Background: a control cabinet has three hinged doors and one screwed rear panel, all set between square posts. Each door needs something to close against and latch behind. The panel needs a seat on each side.

Requirements, measured from the post's face into the opening:
- The opening is 260 mm high.
- A door's folded edge, 1.5 mm thick, arrives 2 mm from the post.
- The latch's cam, 16 mm wide, swings in behind and reaches to 10 mm from the post. Its grip is adjustable.
- The rear panel is 2 mm thick. On each side it has two M5 screws, 10 mm from the post and 210 mm apart, centred on the opening's height. There is no access for nuts.
- A hand may pull on a latched door with 150 N.
- Three door stops and two panel seats per cabinet; 300 cabinets a year.

Both jobs need a narrow ledge on a post, so one strip does for all five places: 20 × 250 × 5 mm of S235, laser cut and welded on by its edge. The fillet goes on the inner side only: a 3 mm one on the outer side would hold off the door's edge, which arrives 2 mm from the post. At the doors the two threads simply stay empty, which is cheaper than a second part.

The 20 mm width gives the cam 10 mm to grip. A pull of 150 N acts about 15 mm from the weld. On the 16 mm that the cam covers, this makes 150 × 15 / (16 × 5² / 6) = 34 MPa, well within mild steel.

Thickness also serves the panel's screws: 5 mm holds six turns of an M5 thread, so no nuts are needed. The two holes are tapped in a jig at 210 mm. The strip's length leaves 5 mm free at each end of the opening.

The model, in CadQuery:

```python
"""Stop strip. The origin is the middle of one face: the post's face lies at x = 10 or x = -10, and y runs up the post."""

import cadquery as cq

STRIP_W, STRIP_T, STRIP_L, STRIP_PITCH = 20, 5, 250, 210  # door stops and the rear panel's seats

result = (
    cq.Workplane("XY")
    .box(STRIP_W, STRIP_L, STRIP_T, centered=(True, True, False))
    .faces(">Z")
    .workplane(origin=(0, 0, STRIP_T))
    .pushPoints([(0, v * STRIP_PITCH / 2) for v in (-1, 1)])
    .hole(5)
)
```
